A parking brake on an arm's elbow needs a disc that stays with the fixed hub. The hub is 165 mm in diameter. Eight M10 screws on a 185 mm circle, at 15° and 45° either side of a datum line and again opposite, clamp the disc under the hub's flange. An arm is welded to the hub below that seat, at 95.5° from the datum, and the disc has to go on past it from below. The arm is up to 48 mm wide as far as the disc's rim, and widens to 113 mm beyond it. Round linings of 31 mm run at a radius of 131 mm, press with 1,400 N from both sides and never come within 31° of the welded arm's centre line. The caliper is built for a disc of 9.5 mm. Twenty are needed a year, for a dry indoor place.

S355 plate of 9.53 mm gives the thickness that the caliper expects, so a flat blank needs only cutting. The finish is blackened, as paint would foul the linings.

The rim is 296 mm, which leaves about 1.5 mm outside the lining's track. The bore of 165.6 mm slides over the hub, and eight 11 mm holes take the screws.

The welded arm would stop a closed ring from reaching its seat. A 68 mm slot, open from bore to rim, passes it with 10 mm on each side. At the lining's radius the slot spans 15° to each side and half a lining about 7°, so the brake never meets the gap within its 31° limit.

Two linings at friction 0.4 hold 1,400 x 2 x 0.4 x 0.131 = 147 N m. Shared by eight screws, that is 0.2 kN each.

CAD program (build123d, mm):

```python
"""Elbow disc."""

import math
from collections import namedtuple
from build123d import *

T10 = 9.53
DISC_T = T10  # the disc's thickness
CLEAR = {5: 5.5, 6: 6.6, 8: 9, 10: 11, 12: 13.5, 16: 17.5, 20: 24}
Bearing = namedtuple("Bearing", "name bore od width cone cup corner roller rollers angle lean apex reach cup_grams cone_grams")
B30214 = Bearing("30214", 70, 125, 26.25, 24, 21, 2, 12.9, 20, 15.996, 14.144, -179.922, 199.5, 412, 838)
B30216 = Bearing("30216", 80, 140, 28.25, 26, 22, 2.5, 14.1, 21, 15.996, 14.195, -202.961, 224.28, 530, 1070)
Seal = namedtuple("Seal", "shaft od wide grams")
LockNut = namedtuple("LockNut", "size thread pitch od high slot washer_od washer_t tab groove grams")  # DIN 981 nut, DIN 5406 washer
Pivot = namedtuple("Pivot", "near far seal nut hub_d hub_length shoulder_d far_back gap flange_d flange_t root_r pilot_d bore screw circle angles nipple_z")
FORKED = [a + turn for turn in (0, 180) for a in (-45, -15, 15, 45)]  # eight screws that leave a lane free
ELBOW = Pivot(B30216, B30214, Seal(110, 140, 12, 150), LockNut(14, 70, 2, 92, 12, 8, 98, 1.5, 8, 9.525, 240), 165, 103, 112, 101, 2, 174, 25, 5, 50, 0, 12, 150, FORKED, 55)
ELBOW_CIRCLE = 185
ELBOW_SCREW = 10
ELBOW_DISC_D = 296
DISC_PLAY = 0.6  # of a disc on its neck
ELBOW_DEAD = 31
FOLD_STOP = 25.5  # degrees from the y axis to the caliper's centre, when the elbow is folded right in
FIN_SLOT = 68


def sin(degrees):
    return math.sin(math.radians(degrees))


def cos(degrees):
    return math.cos(math.radians(degrees))


def circle(diameter, angles):
    """Points on a bolt circle; a number gives so many, evenly spaced."""
    angles = [360 * k / angles for k in range(angles)] if isinstance(angles, int) else angles
    return [(diameter / 2 * cos(a), diameter / 2 * sin(a)) for a in angles]


FIN_TURN = ELBOW_DEAD - FOLD_STOP


def brake_disc(outside, inside, screws, hole):
    with BuildPart() as disc:
        with BuildSketch():
            Circle(outside / 2)
            Circle((inside + DISC_PLAY) / 2, mode=Mode.SUBTRACT)
        extrude(amount=DISC_T)
        with Locations(*screws):
            Hole(hole / 2)
    return disc.part


with BuildPart() as disc:
    add(brake_disc(ELBOW_DISC_D, ELBOW.hub_d, circle(ELBOW_CIRCLE, FORKED), CLEAR[ELBOW_SCREW]))
    with BuildSketch():
        Rectangle(FIN_SLOT, ELBOW_DISC_D, rotation=FIN_TURN, align=(Align.CENTER, Align.MIN))
    extrude(amount=DISC_T, mode=Mode.SUBTRACT)

result = disc.part
```
